Job: a bar that carries two swinging blades under a mower's spindle, at 3,600 rpm.

Centre: the spindle ends in a 28 mm spigot, 7.5 mm long, with two flats 22 mm apart. Above it is a 40 mm shoulder. An M12 bolt with a 37 mm washer clamps the bar up against that shoulder.

Blades: one at each end, 115 mm from the axis, each on a bush held to the bar's underside by an M10 screw with a nut on top. The screws lie on a line parallel to the spigot's flats. Each end pulls outward with about 3.5 kN, blade and fittings together.

Drive: 8 N m in grass, up to the engine's 28 N m when something jams. Stones and wet grass. It must run in balance without correction. 800 a year.

The bar is a flat piece of 8 mm S235, the same on both sides of its centre, so it balances by its shape. Laser cutting puts both screw holes and the shaped centre hole in one setting, which keeps that balance.

The thickness comes from the spigot. At 8 mm the bar is 0.5 mm thicker than the spigot is long, so the washer clamps the bar and not the shaft's end.

The centre hole follows the spigot with 0.1 mm all round, and its flats carry the torque if the clamp slips. The bar is 64 mm wide there and tapers to 44 mm round ends. Beside a 10.3 mm screw hole, 270 mm² remain, and 3.5 kN gives only 13 MPa in tension. But the blades hang under the bar, their middle 6.2 mm below its own, and this lever bends it with up to 21.7 N m. The same section has a modulus of 360 mm³, so that adds 60 MPa. Together they make 73 MPa, under a third of the 235 MPa at which S235 yields. That reserve is for stones. It is coated, with the clamped seats masked.

The model, in FreeCAD:

```python
"""Blade carrier."""

import math
import FreeCAD as App
import Part
from FreeCAD import Vector

BLADE_PIVOT = 115
CARRIER_T = 8
CARRIER_W = 64
SPIGOT_D = 28
SPIGOT_AF = 22


def polar(r, angle, centre=(0, 0)):
    return Vector(centre[0] + r * math.cos(math.radians(angle)), centre[1] + r * math.sin(math.radians(angle)), 0)


def wraps(wheels):
    """For wheels (x, y, radius), listed anticlockwise: the angles at which a band meets and leaves each."""
    leave = [math.degrees(math.atan2(b[1] - a[1], b[0] - a[0]) - math.acos((a[2] - b[2]) / math.dist(a[:2], b[:2])))
             for a, b in zip(wheels, wheels[1:] + wheels[:1])]
    return [(leave[k - 1], leave[k - 1] + (leave[k] - leave[k - 1]) % 360) for k in range(len(wheels))]


def band_face(wheels):
    """The face inside a band that is drawn tight round wheels."""
    arcs = [[polar(r, angle, (x, y)) for angle in (a, (a + b) / 2, b)] for (x, y, r), (a, b) in zip(wheels, wraps(wheels))]
    edges = []
    for arc, following in zip(arcs, arcs[1:] + arcs[:1]):
        edges.append(Part.Arc(*arc).toShape())
        edges.append(Part.LineSegment(arc[2], following[0]).toShape())
    return Part.Face(Part.Wire(edges))


# The band touches the middle wheel twice, below and above
middle = (0, 0, CARRIER_W / 2)
carrier = band_face([(-BLADE_PIVOT, 0, 22), middle, (BLADE_PIVOT, 0, 22), middle]).extrude(Vector(0, 0, CARRIER_T))

spigot = Part.makeCylinder(SPIGOT_D / 2 + 0.1, CARRIER_T).common(
    Part.makeBox(2 * SPIGOT_D, SPIGOT_AF + 0.2, CARRIER_T, Vector(-SPIGOT_D, -(SPIGOT_AF + 0.2) / 2, 0)))
carrier = carrier.cut(spigot)
for x in (-BLADE_PIVOT, BLADE_PIVOT):
    carrier = carrier.cut(Part.makeCylinder(5.15, CARRIER_T, Vector(x, 0, 0)))

result = carrier
Part.show(result)
```
